In a pneumatic tool changer, six 10 mm balls move outward to lock the tool. This part guides them. 500 a year.

Datum is the mating face of the arm's half, tool below. Above it a 56 mm recess is 8.2 mm deep, with six M4 threads in its floor on a 48.4 mm circle. The tool closes flat against the datum, so nothing outside its 40.2 mm lock bore may stand below it.

A 26 mm piston rod with a cam slides through the middle. Ball centres lie 9 mm below the datum and move from 15 to 17.5 mm radius. With no tool present they must not fall out. A hardened ring closes the underside 14 mm below the datum, on six M2.5 screws on a 32 mm circle between the balls.

The locked balls press down on that ring with about 4 kN in all, which this part must hold. Oily air, some grit.

The 4 kN passes as tension through the posts between the balls. I turn the collar from 42CrMo4 bar, used as sold, and mill six pockets from below. The balls bear down on the separate ring, so the collar needs no hardening.

The barrel is 40 mm outside, 0.1 mm clear of the lock bore all round, and 26.4 mm inside for the rod. The pockets are 10.2 mm wide and high. Their rounded ends break through the skin in mouths only 9.4 mm wide, so a 10 mm ball shows but cannot leave.

Between pockets about 257 mm² of steel remains after the M2.5 threads: 4000 / 257 = 16 MPa. Aluminium would carry that too; the steel is for the pocket walls, along which the balls slide in grit.

The flange is 4 mm thick against the recess floor. That leaves 4.2 mm for the 4 mm heads of the M4 screws, which stay behind the mating face.

CAD program (FreeCAD, mm):

```python
"""Ball collar."""

import math
import FreeCAD as App
import Part
from FreeCAD import Vector

LEAD_IN = 0.5
PITCH = {2: 0.4, 2.5: 0.45, 3: 0.5, 4: 0.7, 5: 0.8, 6: 1, 8: 1.25}
CLEARANCE = {2: 2.4, 2.5: 2.9, 3: 3.4, 4: 4.5, 5: 5.5, 6: 6.6, 8: 9}
ROD_R = 13
COLLAR_R, COLLAR_FLANGE, COLLAR_FLANGE_Z, COLLAR_CIRCLE = 20, 28, (4.2, 8.2), 24.2
BALLS, BALL_R, BALL_Z, BALL_CIRCLE, BALL_TRAVEL, BALL_PLAY = 6, 5, -9, 15, 2.5, 0.1
RETAINER_CIRCLE = 16
COLLAR_END = BALL_Z - BALL_R  # the loaded balls bear on the retainer
AXIS = Vector(0, 0, 1)


def revolved(corners):
    """A round piece from its half section (radius, z)."""
    points = [Vector(r, 0, z) for r, z in corners]
    return Part.Face(Part.makePolygon(points + points[:1])).revolve(Vector(0, 0, 0), AXIS, 360)


def circle_of(count, shape, radius, z, start=0):
    """Copies of a shape, evenly spaced on a circle about the Z axis."""
    placed = shape.translated(Vector(radius, 0, z))
    return [placed.rotated(Vector(0, 0, 0), AXIS, start + 360 * k / count) for k in range(count)]


def collar_section():
    (low, high), bore, flange = COLLAR_FLANGE_Z, ROD_R + 0.2, COLLAR_FLANGE - 0.03
    return [
        (bore, COLLAR_END),
        (COLLAR_R, COLLAR_END),
        (COLLAR_R, low),
        (flange, low),
        (flange, high - LEAD_IN),
        (flange - LEAD_IN, high),
        (bore, high),
    ]


def ball_window():
    """A radial slot with a round outer end; its square inner end lies in the bore."""
    r = BALL_R + BALL_PLAY
    a, b, c, d = Vector(-4, -r, 0), Vector(4, -r, 0), Vector(4, r, 0), Vector(-4, r, 0)
    wire = Part.Wire([
        Part.LineSegment(a, b).toShape(),
        Part.Arc(b, Vector(4 + r, 0, 0), c).toShape(),
        Part.LineSegment(c, d).toShape(),
        Part.LineSegment(d, a).toShape(),
    ])
    return Part.Face(wire).extrude(Vector(0, 0, 2 * r))


def tapped_hole(d, depth):
    """A blind tapped hole, drilled upwards, with its pilot and drill point."""
    pitch = PITCH[d]
    pilot_r = round((d - pitch) * 20) / 20 / 2
    pilot_depth = depth + 2 * pitch
    return revolved([
        (0, 0),
        (d / 2, 0),
        (d / 2, depth + 0.01),
        (pilot_r, depth + 0.01),
        (pilot_r, pilot_depth),
        (0, pilot_depth + pilot_r * math.tan(math.radians(20))),
    ])


collar = revolved(collar_section())

# each window's mouth is narrower than its ball
windows = circle_of(BALLS, ball_window(), BALL_CIRCLE + BALL_TRAVEL - 4, COLLAR_END)

flange_hole = Part.makeCylinder(CLEARANCE[4] / 2, 4 + 0.3)
flange_holes = circle_of(6, flange_hole, COLLAR_CIRCLE, COLLAR_FLANGE_Z[0] - 0.01, 30)
retainer_holes = circle_of(BALLS, tapped_hole(2.5, 6.5), RETAINER_CIRCLE, COLLAR_END - 0.01, 30)

for tool in windows + flange_holes + retainer_holes:
    collar = collar.cut(tool)

result = collar.removeSplitter()
Part.show(result)
```
